This piece closes the underside of a 60 g indoor drone and houses its battery. Datum: ground z 0, centre between the rotors, nose toward −y; mm.
- Frame: joint at z 21.5; six spigots 3 across, 1 long, bored for 1.4 x 5 screws, at (±5.4, −32.5), (±16.4, ±8).
- Battery enters from the rear: 26.8 wide, z 10.3 to 20.8, nose at y −23.5, lower edges bevelled 2.2. Upside down it must not enter. Side bumps at y 16.6 stand 0.55 proud; hold it with 10 to 25 N. A tab under the middle of its tail, 1.9 wide, reaches down to z 9.5.
- Sensor board: underside z 8.7, four 1.2 screws at (±9.6, ±12). Sensors look down at y −22.5, −11, 0 and 23. A switch at y 11 has its button at z 6.8. Round clear windows, 4.8 across, cover the sensors at y −22.5 and 23. Lights shine out at the lower edge, near (±14, −19), (±19, 0) and (±11.5, 27).
- Contact block: 2 mm peg at (0, −30), down to z 9.2.
- Nose sensor: view 6.6 x 2.9, centred on the joint. Its board's two screws, at (±2.4, −39.1), have washer heads: 4.5 across down to z 18.7, then 2.7 down to z 18.3, narrowing to 1.8 at z 17.8.
- Nothing below z 4. Falls of 1 m. 60,000 a year.

The cover must be light, tough and full of seats, so it is injection moulded in ABS with 1 mm walls. All openings are drawn straight up or down.

Six tubes take the frame's spigots in 3.3 mm bores, leaving 0.15 mm all round for shrinkage. The screws sit in wells from below and clamp at z 19.5, 1 mm under the spigots.

The battery runs on sloping rails that match its bevels, between guides about 0.16 mm off each side, up to two stops. Blocks at the bay's mouth fill the bevels' space, so square edges hit them. Catches overlap the side bumps by about 0.45 mm, and the walls spread to let them pass; the pull is to be tested.

Four posts carry the sensor board, over an opening for each sensor. The switch is worked by a tongue cut in the floor, 4.6 mm wide and 0.9 mm thick, with 0.1 mm to the button. That saves a separate key. The lens bezel is lowest, at z 4.7.

The model, in FreeCAD:

```python
"""Bottom cover."""

import math
import FreeCAD as App
import Part
from FreeCAD import Vector

DRAFT = 0.7
SHUT_OFF = 3  # lean of the notches and open ends at which a mould's halves shut on each other
WALL = 1.0
COVE = 0.6  # radius of inside corners, about half a wall
LEAD_IN = 0.3
SEAM = 21.5  # underside of the frame, top of the bottom cover
DECK_FRONT = -39.3
KEY_WIDTH = 4.6
KEY_SLOT = 1.0
NOSE_TIP = -44.4
NOSE_HALF = 5.3
NOSE_LEDGE = 28.4
EYE_WIDTH = 6.6
EYE_HEIGHT = 2.9
EYE_RIM = 0.8
NOSE = ((SEAM, NOSE_HALF, -43.85), (23.3, 5.25, -43.75), (26.5, 4.8, -42.8), (26.75, 4.75, -42.45), (28, 4.55, -42.25), (NOSE_LEDGE, 4.3, -41.85))
COVER_SCREWS = [(side * x, y) for side in (1, -1) for x, y in ((5.4, -32.5), (16.4, -8), (16.4, 8))]
SPIGOT = 1
SPIGOT_BORE = 3.3
COVER_CLEAR = 1.7
RANGE_SCREWS = ((2.4, -39.1), (-2.4, -39.1))
SENSOR_Z = 8.7
RANGE_Z = 19
COVER_BOTTOM, COVER_WALL_END, TRAY_END = 5.8, 20, 31
COVER = ((5.8, -29.0, 6.6, 7.6, 17.3, 18.0), (7.3, -30.8, 7.2, 8.4, 18.6, 19.3), (15.5, -39.3, 7.3, 8.9, 18.9, 19.7), (17.3, -41.2, 7.3, 9.1, 19.0, 19.9), (21.5, -42.0, 7.3, 9.3, 19.2, 20.2))
FLOW_AT, FLOOR_RANGE_AT, PAIR_AT, COLOUR_AT = 0, -11, 11, (-22.5, 23)  # along the underside
SENSOR_SCREWS = [(x, y) for x in (-9.6, 9.6) for y in (-12, 12)]
SENSOR_PILOT = 1
PACK_Z = 10.3
PACK_SEAM = 15.5
PACK_FRONT, PACK_SHOULDER, PACK_END, PACK_HALF, PACK_DETENT = -23.5, 24, 35, 13.4, 16.6
PACK_BEVEL = 2.2  # on its two lower edges only: upside down it stops on the key blocks at the bay's mouth
HOLDER_Z = 11.1
HOLDER_PEG = -30
HOLDER_PEG_D = 2
SWITCH_HEIGHT = 1.9
SWITCH_GAP = 0.1
PAIR_ROOT = 18.8  # of the pairing key's tongue


def mirrored(half):
    """The corners (x, y, radius) of a whole outline, from those with x >= 0 in anticlockwise order."""
    return [*half, *((-x, y, r) for x, y, r in reversed(half) if x)]


def oblong(x0, x1, y0, y1, radius=0):
    return [(x0, y0, radius), (x1, y0, radius), (x1, y1, radius), (x0, y1, radius)]


def outline(corners, z=0.0, inset=0.0):
    """A wire at height z through anticlockwise corners (x, y, radius), moved in by inset."""
    points, edges, ends = [Vector(x, y, z) for x, y, _ in corners], [], []
    for k, point in enumerate(points):
        come = (point - points[k - 1]).normalize()
        go = (points[(k + 1) % len(points)] - point).normalize()
        turn = math.atan2(come.cross(go).z, come.dot(go))
        corner = point + Vector(0, 0, 1).cross(come + go) * (inset / (1 + come.dot(go)))
        radius = corners[k][2] and max(corners[k][2] - math.copysign(1, turn) * inset, 0.2)
        run = radius * math.tan(abs(turn) / 2)
        middle = corner + (go - come).normalize() * (radius * (1 / math.cos(turn / 2) - 1))
        ends.append((corner - come * run, middle, corner + go * run))
    for k, (start, middle, end) in enumerate(ends):
        if corners[k][2]:
            edges.append(Part.Arc(start, middle, end).toShape())
        edges.append(Part.LineSegment(end, ends[(k + 1) % len(ends)][0]).toShape())
    return Part.Wire(edges)


def lean(height, angle=DRAFT):
    return abs(height) * math.tan(math.radians(angle))


def stepped(corners, *levels):
    """A solid through one outline at several (z, inset)."""
    return Part.makeLoft([outline(corners, z, inset) for z, inset in levels], True, True)


def drafted(corners, wide, narrow, angle=DRAFT, inset=0.0):
    """A solid that has the outline at height wide and tapers toward height narrow."""
    return stepped(corners, (wide, inset), (narrow, inset + lean(wide - narrow, angle)))


def shut_off(corners, wide, narrow, true, angle=SHUT_OFF, inset=0.0):
    """A notch or open end that has the outline at height true, and tapers from height wide toward height narrow."""
    return drafted(corners, wide, narrow, angle, inset - lean(wide - true, angle))


def post(x, y, d, wide, narrow, angle=DRAFT):
    """A round boss or core pin, d across at height wide, that tapers toward height narrow."""
    base, way = Vector(x, y, wide), Vector(0, 0, math.copysign(1, narrow - wide))
    if not angle:
        return Part.makeCylinder(d / 2, abs(narrow - wide), base, way)
    return Part.makeCone(d / 2, d / 2 - lean(wide - narrow, angle), abs(narrow - wide), base, way)


def block(x0, x1, y0, y1, z0, z1):
    return Part.makeBox(x1 - x0, y1 - y0, z1 - z0, Vector(x0, y0, z0))


def rooted(rib, floor, radius=COVE):
    """A rib or boss with a fillet round its root, on a patch of the level floor that it stands on."""
    box = rib.BoundBox
    patch = block(box.XMin - 1, box.XMax + 1, box.YMin - 1, box.YMax + 1, floor - 2, floor)
    joined = rib.fuse(patch).Solids[0]
    root = []
    for e in joined.Edges:
        c = e.CenterOfMass
        if abs(c.z - floor) < 0.001 and box.XMin - 0.5 < c.x < box.XMax + 0.5 and box.YMin - 0.5 < c.y < box.YMax + 0.5:
            root.append(e)
    return joined.makeFillet(radius, root)


def polygon(points):
    """A closed wire."""
    return Part.makePolygon([Vector(*p) for p in [*points, points[0]]])


def turned(profile):
    """A solid of revolution about z through (radius, z)."""
    return Part.Face(polygon([(r, 0, z) for r, z in profile])).revolve(Vector(0, 0, 0), Vector(0, 0, 1), 360)


def bore(x, y, d, mouth, floor):
    """A hole for a peg or spigot, with a lead-in at its mouth."""
    r, way = d / 2, math.copysign(LEAD_IN, floor - mouth)
    return turned([(0, mouth), (r + LEAD_IN, mouth), (r, mouth + way), (r, floor), (0, floor)]).translated(Vector(x, y, 0))


def prism(points, half):
    """A solid through points (y, z) of the middle plane, to both sides of it."""
    return Part.Face(polygon([(-half, y, z) for y, z in points])).extrude(Vector(2 * half, 0, 0))


def key_slot(y, root, z):
    """The slot round a key's tongue, which ends in a half round about y."""
    r = KEY_WIDTH / 2
    R = r + KEY_SLOT
    outer = Part.Arc(Vector(-R, y, z), Vector(0, y - R, z), Vector(R, y, z)).toShape()
    right = Part.makePolygon([Vector(R, y, z), Vector(R, root, z), Vector(r, root, z), Vector(r, y, z)])
    inner = Part.Arc(Vector(r, y, z), Vector(0, y - r, z), Vector(-r, y, z)).toShape()
    left = Part.makePolygon([Vector(-r, y, z), Vector(-r, root, z), Vector(-R, root, z), Vector(-R, y, z)])
    return Part.Face(Part.Wire([outer, *right.Edges, inner, *left.Edges])).extrude(Vector(0, 0, 2))


def both_sides(shape):
    return [shape, shape.mirror(Vector(0, 0, 0), Vector(1, 0, 0))]


def both_sides_at(shape, x, y, angle):
    """A shape turned about z and moved to (x, y), and its mirror image at (-x, y)."""
    return [part.rotated(Vector(0, 0, 0), Vector(0, 0, 1), side * angle).translated(Vector(side * x, y, 0))
            for side, part in zip((1, -1), both_sides(shape))]


def eye_outline(y, more=0.0):
    flat = outline(oblong(-EYE_WIDTH / 2, EYE_WIDTH / 2, SEAM - EYE_HEIGHT / 2, SEAM + EYE_HEIGHT / 2, 0.9), inset=-more)
    return flat.rotated(Vector(0, 0, 0), Vector(1, 0, 0), 90).translated(Vector(0, y, 0))


def eye():
    """The front range sensor's window, half in the frame and half in the cover."""
    return Part.Face(eye_outline(NOSE_TIP - 1)).extrude(Vector(0, 3, 0))


def eye_bezel(z0, z1):
    """The part between two heights of the bevelled rim round the eye."""
    rim = Part.makeLoft([eye_outline(NOSE_TIP, EYE_RIM), eye_outline(NOSE_TIP + 1.1, EYE_RIM + 0.8)], True, True)
    return rim.common(block(-NOSE_HALF - 1, NOSE_HALF + 1, NOSE_TIP - 1, DECK_FRONT, z0, z1))


COVER_SEAT = SEAM - SPIGOT - WALL  # of its screws


def tub(wall=0.0):
    """The cover's outer body; with wall, its room."""
    levels = []
    for k, (z, front, front_half, neck, shoulder, half) in enumerate(COVER):
        back = (COVER[-1][4] - shoulder) * 0.7
        corners = [(front_half, front, 2), (neck, -26 + back, 3), (shoulder, -14.6 + back, 4), (half, 0, 120), (shoulder, 15.1 - back, 4),
                   (14.2 - back, 21.3 - back, 3), (13.9 - back, 24.5 - back, 3), (9 - back, TRAY_END - back, 2)]
        height = z + wall * (1, 0.5, 0.4, 0.3, 1)[k]
        levels.append(outline(mirrored(corners), height, wall * (0.6 if k == 0 else 1)))
    return Part.makeLoft(levels, True, True)


def chin(wall=0.0):
    """The lower half of the nose; with wall, its room."""
    def level(z, half, front):
        return outline(mirrored([(half - wall, front + wall, 0.8), (half - wall, -38, 0)]), z)
    return Part.makeLoft([level(17.5 + wall, NOSE_HALF - 0.6, -42.6 - 0.6 * wall), level(19 + wall / 2, NOSE_HALF - 0.1, NOSE[0][2] + 0.15), level(SEAM + wall, *NOSE[0][1:])], True, True)


def battery_gate():
    """The open rear of the cover, over its tray, with a notch for the battery's tab."""
    return [shut_off(oblong(-20, 20, COVER_WALL_END, 40), SEAM + 1, PACK_Z - 0.1, PACK_Z), block(-1.2, 1.2, 27, 40, PACK_Z - 0.9, PACK_Z)]


def cover_openings():
    """Screw wells, light notches and sensor openings: all that is formed from below."""
    low, floor = COVER_BOTTOM - 2, COVER_BOTTOM + WALL + 0.2
    wells = [post(x, y, 3.5, low, COVER_SEAT, 0.6) for x, y in COVER_SCREWS]
    side = both_sides(shut_off(oblong(15.5, 22, -3.2, 3.2), low, 9, floor))
    front = both_sides_at(shut_off(oblong(-3, 3, -3, 3), low, 11.2, floor), 14, -19, -41)
    rear = both_sides_at(shut_off(oblong(-2.8, 3, -2, 2), low, 9, floor), 11.5, 27.2, 37)
    sensors = [post(0, y, 5, low, floor, 0) for y in COLOUR_AT]
    sensors.append(drafted(oblong(-3.4, 3.4, FLOW_AT - 3.4, FLOW_AT + 3.4, 0.5), low, floor))
    sensors.append(drafted(oblong(-3, 3, FLOOR_RANGE_AT - 2, FLOOR_RANGE_AT + 2, 1), low, floor))
    return wells + side + front + rear + sensors


def pack_bevel(inset=0.0, end=PACK_END + 2, ramp=0.0):
    """All that lies over the battery's two bevels, moved inward by inset. With ramp, it sinks toward its rear end."""
    def section(y, sink):
        z = PACK_Z + PACK_BEVEL - PACK_HALF + inset * math.sqrt(2) - sink
        return polygon([(0, y, z), (30, y, z + 30), (-30, y, z + 30)])
    stations = [(end - 3 * ramp, 0), (end, ramp)] if ramp else [(end, 0)]
    return Part.makeLoft([section(y, sink) for y, sink in ((PACK_FRONT - 2, 0), *stations)], True, True)


def battery_rail(y0, y1):
    """One of the battery's two bevels slides on it."""
    return drafted(oblong(11.3, 12.4, y0, y1), COVER_BOTTOM + 0.3, PACK_Z + 0.95).cut(pack_bevel(0, y1, 0.8))


def range_screw_room(x, y):
    room = turned([(0, RANGE_Z - 1.35), (1.1, RANGE_Z - 1.35), (1.55, RANGE_Z - 0.8), (1.55, RANGE_Z - 0.5), (2.42, RANGE_Z - 0.5), (2.46, SEAM + 1), (0, SEAM + 1)])
    return room.translated(Vector(x, y, 0))


low, floor = COVER_BOTTOM + 0.3, COVER_BOTTOM + WALL
inside = [rooted(post(x, y, 5.5, low, SEAM, 0.6), floor) for x, y in COVER_SCREWS]  # screw tubes
inside += [drafted(oblong(*sorted((x, x + math.copysign(4.5, x))), y - 2.4, y + 2.4), low, SEAM) for x, y in COVER_SCREWS]  # ties to the wall
inside += [rail for y0, y1 in ((-14, -4.5), (4.5, 16)) for rail in both_sides(rooted(battery_rail(y0, y1), floor))]
guide = [(PACK_HALF + 0.05, -13.5, 0), (PACK_HALF + 1.25, -13.5, 0), (PACK_HALF + 1.25, -11.4, 0), (16.6, -10.3, 0), (16.6, -8, 0), (PACK_HALF + 0.05, -8, 0)]
inside += both_sides(drafted(guide, low, PACK_SEAM))  # guides for the battery's nose
inside.append(post(0, HOLDER_PEG, HOLDER_PEG_D + 2.6, low, HOLDER_Z - 0.2))  # takes the blade holder's peg
face, edge, end = PACK_HALF + 0.02, PACK_DETENT + 1.15, COVER_WALL_END + 1
catch = [(face, edge, 0), (18, edge, 0), (18, end, 0), (face + 1.1, end, 0), (face, edge + 0.9, 0)]
inside += both_sides(drafted(catch, low, SEAM, 0.5))  # catches for the battery's detents, with a lead-in of 25 degrees
inside += both_sides(rooted(drafted(oblong(5.4, 12, PACK_FRONT - 1.2, PACK_FRONT), low, PACK_SEAM - 1), floor))  # battery stops
inside += [rooted(post(x, y, 3, low, SENSOR_Z, 0), floor) for x, y in SENSOR_SCREWS]

(z0, y0, *_), (z1, y1, *_) = COVER[1:3]
cover = tub().multiFuse([chin(), eye_bezel(COVER_BOTTOM, SEAM)]).removeSplitter()
cover = cover.multiFuse([
    prism([(y0 + 0.3, z0), (y1 + 0.3, z1), (y1 - 0.2, z1 - 0.4), (y0 - 0.8, z0 + 0.2)], 2.5),  # keel under the chin
    post(0, PAIR_AT, KEY_WIDTH - 0.6, COVER_BOTTOM, COVER_BOTTOM - 0.3, 30),  # pip of the pairing key
    drafted(oblong(-4.9, 4.9, FLOW_AT - 4.9, FLOW_AT + 4.9, 1.5), low, COVER_BOTTOM - 1.1, 20),  # bezel of the flow lens
]).removeSplitter()
cover = cover.cut(tub(WALL).cut(inside).removeSplitter().Solids).removeSplitter()
cover = cover.cut([chin(WALL), eye(), *(range_screw_room(x, y) for x, y in RANGE_SCREWS)])
cover = cover.cut(battery_gate())
key = drafted(oblong(11.3, PACK_HALF - 0.1, COVER_WALL_END + 1.1, PACK_SHOULDER - 0.4), low, PACK_Z + PACK_BEVEL - 0.5)
cover = cover.multiFuse(both_sides(key.common(tub(WALL / 10)).cut(pack_bevel(-0.07)))).removeSplitter()  # key blocks
cover = cover.cut(cover_openings())
cover = cover.cut(key_slot(PAIR_AT, PAIR_ROOT, COVER_BOTTOM - 0.5))
cover = cover.cut(block(-KEY_WIDTH / 2 - 0.5, KEY_WIDTH / 2 + 0.5, PAIR_AT - KEY_WIDTH / 2 - 0.5, PAIR_ROOT, SENSOR_Z - SWITCH_HEIGHT - SWITCH_GAP, SENSOR_Z))
cover = cover.cut(bore(0, HOLDER_PEG, HOLDER_PEG_D + 0.2, HOLDER_Z - 0.2, HOLDER_Z - 2.1))
cover = cover.cut([bore(x, y, SPIGOT_BORE, SEAM, SEAM - SPIGOT) for x, y in COVER_SCREWS])
cover = cover.cut([post(x, y, COVER_CLEAR, COVER_SEAT, SEAM, 0) for x, y in COVER_SCREWS])
cover = cover.cut([post(x, y, SENSOR_PILOT, COVER_BOTTOM, SENSOR_Z, 0) for x, y in SENSOR_SCREWS])

result = cover.removeSplitter()
Part.show(result)
```
